Please design the pinion on a servo motor's shaft that drives the forearm roll of a robot.

Start from the shaft's shoulder. The shaft is 24 mm thick and ends at 50, with an M8 thread, 20 deep, in its end. Its key is 8 wide, stands 2 mm proud and runs from 6 to 47. The wheel to be driven has 75 teeth of module 2 and 20°, lies from 64 to 82, and its axis is 100 mm away. On that same axis another wheel, 144 mm across, turns from 38 to 58 and must not be touched. The gear room ends at 85.

Motor and pinion go in together through a hole of 78 mm. The motor runs at up to 4,900 rpm, with 19 N m at peak, reversing all day, in grease. Volume: 1,500 a year.

The mesh lies beyond the shaft's end, so the pinion is a long sleeve with its teeth at the tip. At 100 mm and module 2 it has 25 teeth, 54 mm over the tips, and passes the 78 mm hole.

The teeth run from 62 to 82 mm. Behind them the hub is only 42 mm thick, because the other wheel's rim comes within 28 mm of the pinion's axis; that leaves 7 mm. Teeth along the whole length would leave 1 mm.

The bore fits the shaft with 0.01 mm of press and has a keyway. At 52 mm it opens to 31 mm, for a washer and an M8 screw that draw the pinion against the shoulder. That seat lies 2 mm beyond the shaft's end, so the washer pulls on the pinion.

At peak the teeth carry 19 / 0.025 = 760 N. The pinion is hobbed from 42CrMo4, hardened and ground.

The model, in CadQuery:

```python
"""J4 pinion."""

import math
import cadquery as cq


def polar(r, angle):
    return r * math.cos(math.radians(angle)), r * math.sin(math.radians(angle))


LEAD = 0.6
SNUG = 0.02  # a bearing's seat is so much under size, N7
SHAFT, REACH, KEY = 24, 58, 8  # of the motor
SHAFT_SHOULDER = 8
MODULE, BACKLASH = 2, 0.08
KEY_PROUD = 2
DRAW_WASHER_D = 30
DRAW_GAP = 2


def keyway_top(d):
    return round(d) / 2 + KEY_PROUD + 0.1


def half_tooth(module, teeth, r):
    """Half the angle of a 20 degree involute tooth at radius r."""
    pitch, pressure = module * teeth / 2, math.radians(20)
    angle = math.acos(min(pitch * math.cos(pressure) / r, 1))
    return math.degrees((math.pi * module / 2 - BACKLASH) / (2 * pitch) + math.tan(pressure) - pressure - math.tan(angle) + angle)


# teeth, their start and end, length, hub, bore, key width
teeth, start, end, length, hub, bore, key = 25, 62, 82, 82, 42, SHAFT - SNUG / 2, KEY
tip, r = MODULE * (teeth + 2) / 2, bore / 2
draw_seat = REACH - SHAFT_SHOULDER + DRAW_GAP  # how far along the pinion its draw washer lies
sink = (DRAW_WASHER_D + 1) / 2

pitch = MODULE * teeth / 2
root, flank = pitch - 1.25 * MODULE, max(pitch * math.cos(math.radians(20)), pitch - MODULE)
radii = (root, flank, pitch, pitch + MODULE + 0.2)
side = [polar(r, half_tooth(MODULE, teeth, r)) for r in radii]
other = [polar(r, 360 / teeth - half_tooth(MODULE, teeth, r)) for r in radii]
gap = (
    cq.Workplane("XY", origin=(0, 0, start))
    .moveTo(*side[3])
    .threePointArc(side[2], side[1])
    .lineTo(*side[0])
    .lineTo(*other[0])
    .lineTo(*other[1])
    .threePointArc(other[2], other[3])
    .close()
    .extrude(end - start)
)

part = (
    cq.Workplane("XZ")
    .polyline([
        (hub / 2, 0), (hub / 2, start), (tip, start), (tip, end),
        (sink, length), (sink, draw_seat), (r, draw_seat), (r, LEAD), (r + LEAD, 0),
    ])
    .close()
    .revolve(360, (0, 0, 0), (0, 1, 0))
)
keyway = cq.Workplane("XY").box(keyway_top(bore), key, length, centered=(False, True, False))
part = part.cut(keyway)
for k in range(teeth):
    part = part.cut(gap.rotate((0, 0, 0), (0, 0, 1), k * 360 / teeth))

result = part
```
